The moving body of a sprung AGV drive joins gearbox, wheel bearing and vertical guides. From the wheel's axis at the guides' plane (x toward the wheel, z up): two ball bushings, 32 mm outside and 72 mm long below a 42 mm square flange with four M5 screws on a 43 mm circle, stand at y = ±53 with their flanges' undersides at z = 69.5. Two 22 mm springs rest at y = ±20, z = 39.5. A 42 x 12 mm bearing lies at x = 6 to 18 and must be held both ways. The gearbox meets the face x = -24 with a 42 mm pilot, 10 mm long, and four M6 screws on a 104 mm circle, at 45 degrees, centred at z = 18. The wheel begins at x = 27. Peak loads are 1,670 N on the bearing and 28.5 N m on each bushing. 2,000 a year.

Parallel guides and a true axle matter most, so the block is one piece of 6061, milled from billet, with both bushing seats bored in one set-up.

A single 42 mm bore runs through along the axle. It takes the gearbox's pilot from one side and the wheel bearing from the other, which puts them on one axis. Two circlip grooves of 44.5 mm hold the bearing both ways.

The block is 48 mm thick, which leaves 8 mm beside each 32 mm bushing seat and 3 mm of air to the wheel. Its ends are 78 mm high, enough to enclose the bushings' 72 mm. The middle reaches down to z = -27, 6 mm below the axle bore, and slopes join the two levels.

The springs stand in pockets 30 mm deep. The M6 threads stop at 12.5 mm, because their drilled holes end about 1 mm from the bushing seats.

The part in FreeCAD (millimetres):

```python
"""Carrier block."""

import math
import FreeCAD as App
import Part
from FreeCAD import Vector

LEAD = 0.5
PITCH = {2.5: 0.45, 3: 0.5, 4: 0.7, 5: 0.8, 6: 1, 8: 1.25}

# A sealed deep-groove ball bearing (2RS) on a k5 journal. Its outer ring slides in an H7 bore of its own size, or is pressed into an M7 seat.
B6004_OUTSIDE, B6004_WIDTH = 42, 12
WHEEL_CLIP_GROOVE_D, WHEEL_CLIP_GROOVE_W = 44.5, 1.85
WHEEL_D = 135
AXLE_Z = WHEEL_D / 2
POST_Y = 53
BUSH_D = 32
BUSH_PCD = 43
BUSH_THREAD = (5, 8.5)
SPRING_Y = 20
SPRING_POCKET_D, SPRING_POCKET = 23, 30
BLOCK_T, BLOCK_L, BLOCK_TOP, BLOCK_END = 48, 162, 137, 78
SUPPORT_X = 6  # inner face of the 6004 that carries the wheel
BOLT_THREAD = (6, 12.5)
FRAME = 90
BOLT_PCD = 104
OFFSET = 18

X, DOWN = Vector(1, 0, 0), Vector(0, 0, -1)


def polar(r, angle):
    return r * math.cos(math.radians(angle)), r * math.sin(math.radians(angle))


SPACER_X = SUPPORT_X + B6004_WIDTH
CORNERS = (45, 135, 225, 315)
BOLTS = [polar(BOLT_PCD / 2, a) for a in CORNERS]
POSTS, SPRINGS = [(0, -POST_Y), (0, POST_Y)], [(0, -SPRING_Y), (0, SPRING_Y)]
BUSH_SCREWS = [(x, y + py) for _, py in POSTS for x, y in (polar(BUSH_PCD / 2, a) for a in CORNERS)]
CLIP_GROOVES = (SUPPORT_X - WHEEL_CLIP_GROOVE_W, SPACER_X)


def chamfered_mouth(d, mouth, way):
    return Part.makeCone(d / 2 + LEAD, d / 2, LEAD, mouth, way)


def bore(d, depth, mouth, way):
    """A bore with a chamfered mouth, running the given way."""
    return [Part.makeCylinder(d / 2, depth, mouth, way), chamfered_mouth(d, mouth, way)]


def tapped(thread, mouth, way):
    """A blind thread (size, depth), drilled 1.5 pitches deeper."""
    d, depth = thread
    return [Part.makeCylinder(d / 2, depth, mouth, way),
            Part.makeCylinder((d - PITCH[d]) / 2, depth + 1.5 * PITCH[d], mouth, way)]


def at_height(z, centres):
    return [Vector(x, y, z) for x, y in centres]


def block_outline():
    """Seen along the axle, from the axle: the ends slope down to the gearbox's width."""
    top, keel = BLOCK_TOP - AXLE_Z, OFFSET - FRAME / 2
    return [(-FRAME / 2, keel), (FRAME / 2, keel), (BLOCK_L / 2, top - BLOCK_END), (BLOCK_L / 2, top), (-BLOCK_L / 2, top), (-BLOCK_L / 2, top - BLOCK_END)]


top = BLOCK_TOP - AXLE_Z
points = [Vector(-BLOCK_T / 2, y, z) for y, z in block_outline()]
block = Part.Face(Part.makePolygon(points + points[:1])).extrude(X * BLOCK_T)

holes = []
for p in at_height(top, POSTS):
    holes += bore(BUSH_D, top - OFFSET + FRAME / 2, p, DOWN)
for p in at_height(top, SPRINGS):
    holes += bore(SPRING_POCKET_D, SPRING_POCKET, p, DOWN)
for p in at_height(top, BUSH_SCREWS):
    holes += tapped(BUSH_THREAD, p, DOWN)
# One bore takes the gearbox's pilot and the wheel's bearing
holes += bore(B6004_OUTSIDE, BLOCK_T, Vector(-BLOCK_T / 2, 0, 0), X)
holes.append(chamfered_mouth(B6004_OUTSIDE, Vector(BLOCK_T / 2, 0, 0), -X))
for x in CLIP_GROOVES:
    holes.append(Part.makeCylinder(WHEEL_CLIP_GROOVE_D / 2, WHEEL_CLIP_GROOVE_W, Vector(x, 0, 0), X))
for y, z in BOLTS:
    holes += tapped(BOLT_THREAD, Vector(-BLOCK_T / 2, y, z + OFFSET), X)

for hole in holes:
    block = block.cut(hole)

result = block.removeSplitter()
Part.show(result)
```
